This part carries everything that hangs into a heated bath, and closes the space below the controller's case. Origin: its centre, on its underside; y points forward.

It sits on a gasket round an 86 x 130 mm opening, whose corners are cut off by 12 mm, on M3 screws at (±42, ±62). The case's floor is 26.5 mm up. Through it pass:
- pump motor: 5 mm shaft at (0, -18), M4 studs at (±24, -18)
- pump hangers: M4 at (±37, -18)
- M8 sensors: (0, -52), (35, 30), (0, 55.5)
- M10 heater glands, done up to 8 N m: (-28, 34), (28, 56.5)
- an M4 earth stud

Two hose ports point rearward at x = ±25.5, 13 mm up. Each has a 13 mm spigot behind a shoulder at y = -72, and is welded to a 10 mm tube that turns down at y = -40. Port and tube are joined and tested before you get them. Steam to 90 °C; 1,500 a year.

Steam, welded ports and an earthed heater all suit stainless 304. I make an open box in 1.5 mm sheet, laser-cut and bent, 100 x 144 mm, with walls 26 mm high on all sides. They end 0.5 mm under the case's floor, so, with the ports' slots covered, they close the space round the motor and the heater's ends without lifting the case off its supports.

The ports decide the rear wall. A port with its bent tube already welded on can't be threaded through a closed hole, so each gets a slot 13.2 mm wide, open at the top. The assembly drops in from above, the spigot lands in the slot's round bottom, and both port and tube are then welded to the box. Above each spigot the slot alone leaves 6.5 mm open, and a leaking hose joint could spray through two gaps 13.2 mm wide toward the motor and the heater's live ends. Two cover plates of the same sheet close them, 20 mm wide and 13 mm high, each with a half-round notch 13.2 mm wide in its lower edge. They go over the spigots from above, flush with the wall's top, and are welded to its inside once the ports are in. Until then they stay loose; the model shows them in place. The tube's holes in the floor are slightly long, 10.3 x 10.9 mm, because the bend begins there.

The motor's shaft gets a 6.2 mm hole, small enough for a lip seal to run on the floor round it. The remaining holes are plain clearance holes, with a 4 mm one for a pressed-in earth stud.

The model, in CadQuery:

```python
"""Riser."""

import math

import cadquery as cq

THICK = 1.5
PLATE = 2
BEND_R = 1.5
SQUEEZED = 2
CLEAR = {3: 3.4, 4: 4.5}
DECK_Z = 448


def pairs(x, *ys):
    return [(side * x, y) for y in ys for side in (-1, 1)]


HEAD_Y = 150  # middle of the riser
BRIDGE_Z = DECK_Z + SQUEEZED
PLATE_Z = BRIDGE_Z + PLATE + SQUEEZED
RISER_W, RISER_L, PILLAR = 100, 144, 25
RISER_Z = PLATE_Z + PLATE + SQUEEZED
WELL = RISER_Z + THICK
PILLARS = pairs(42, 88, 212)
PORT_X, PORT_Z = 25.5, 471
PORT_SPIGOT = 13
PORT_TUBE_D = 10
COVER_W = 20  # of the plates that close the ports' slots
PUMP_Y = 132
DIP_Y = 110
HANGER_X = 37
HANGERS = pairs(HANGER_X, PUMP_Y)
MOTOR_STUDS = pairs(24, PUMP_Y)
HEATER_R, HEATER_PITCH, HEATER_TURNS, HEATER_Y = 28, 9, 2.5, 184
HEATER_LEGS = [(-HEATER_R, HEATER_Y), (HEATER_R, HEATER_Y + HEATER_PITCH * HEATER_TURNS)]
HEATER_D = 6.5
BULB_D = 5
CROWN_Y = HEATER_LEGS[1][1] - 0.75 * HEATER_PITCH  # top of the heater's last turn, the first place to run dry
FLOAT, PROBE, BULB = (0, 98), (35, 180), (0, CROWN_Y + (HEATER_D + BULB_D) / 2)
CHASSIS_Z = WELL + PILLAR
EARTH = (-39, 199)  # a stud for the earth wire


def flange(reach, angle, length, height, t, r=BEND_R, wider=0):
    """A right-angled bend and its leg, its outer face at reach from the origin, turned about z."""
    bend = r + t
    s = math.sqrt(0.5)
    leg = (
        cq.Workplane("XZ")
        .moveTo(-bend, 0)
        .threePointArc((-bend + bend * s, bend - bend * s), (0, bend))
        .lineTo(-t, bend)
        .threePointArc((-bend + r * s, bend - r * s), (-bend, t))
        .close()
        .extrude(length / 2, both=True)
        .union(
            cq.Workplane("XY", origin=(-t / 2, 0, bend))
            .box(t, length + 2 * wider, height - bend, centered=(True, True, False))
        )
    )
    return leg.translate((reach, 0, 0)).rotate((0, 0, 0), (0, 0, 1), angle)


def pan(w, l, t, height, r=BEND_R):
    """A sheet, w x l outside, its outer face on z = 0, with flanges of the given height."""
    bend = r + t
    flat_w, flat_l = w - 2 * bend, l - 2 * bend
    wider = r - 0.2  # corners are closed to a hairline and not welded
    sheet = cq.Workplane("XY").box(flat_w, flat_l, t, centered=(True, True, False))
    for angle in (0, 180):
        sheet = sheet.union(flange(w / 2, angle, flat_l, height, t, r, wider))
        sheet = sheet.union(flange(l / 2, angle + 90, flat_w, height, t, r, wider))
    return sheet


height = CHASSIS_Z - RISER_Z - 0.5
riser = pan(RISER_W, RISER_L, THICK, height)

# the product's x and y on the riser's floor
floor = cq.Workplane("XY", origin=(0, -HEAD_Y, 0))
for diameter, places in (
    (CLEAR[3], PILLARS),
    (CLEAR[4], MOTOR_STUDS + HANGERS),
    (6.2, [(0, PUMP_Y)]),  # the V-ring's lip runs round it
    (8.4, [FLOAT, PROBE, BULB]),
    (10.6, HEATER_LEGS),
    (4, [EARTH]),
):
    riser = riser.cut(floor.pushPoints(places).circle(diameter / 2).extrude(THICK))

windows = (
    floor.pushPoints(pairs(PORT_X, DIP_Y - 0.3))  # the tubes' bends begin here
    .rect(PORT_TUBE_D + 0.3, PORT_TUBE_D + 0.9)
    .extrude(THICK)
    .edges("|Z")
    .fillet(5)
)
riser = riser.cut(windows)

# open at the top: port and tube are welded and tested on the bench, and then dropped in
slots = (
    cq.Workplane("XZ", origin=(0, -RISER_L / 2, -RISER_Z))
    .pushPoints(pairs(PORT_X, PORT_Z + height / 2))
    .slot2D(height + PORT_SPIGOT + 0.2, PORT_SPIGOT + 0.2, 90)
    .extrude(-THICK)
)
riser = riser.cut(slots)

# covers close the slots above the spigots; they are welded to the wall's inside once the ports are in
inside = cq.Workplane("XZ", origin=(0, THICK - RISER_L / 2, -RISER_Z))
cover_h = RISER_Z + height - PORT_Z  # from the spigot's middle to the wall's top
covers = inside.pushPoints(pairs(PORT_X, PORT_Z + cover_h / 2)).rect(COVER_W, cover_h).extrude(-THICK)
notches = inside.pushPoints(pairs(PORT_X, PORT_Z)).circle((PORT_SPIGOT + 0.2) / 2).extrude(-THICK)
riser = riser.union(covers.cut(notches))

result = riser
```
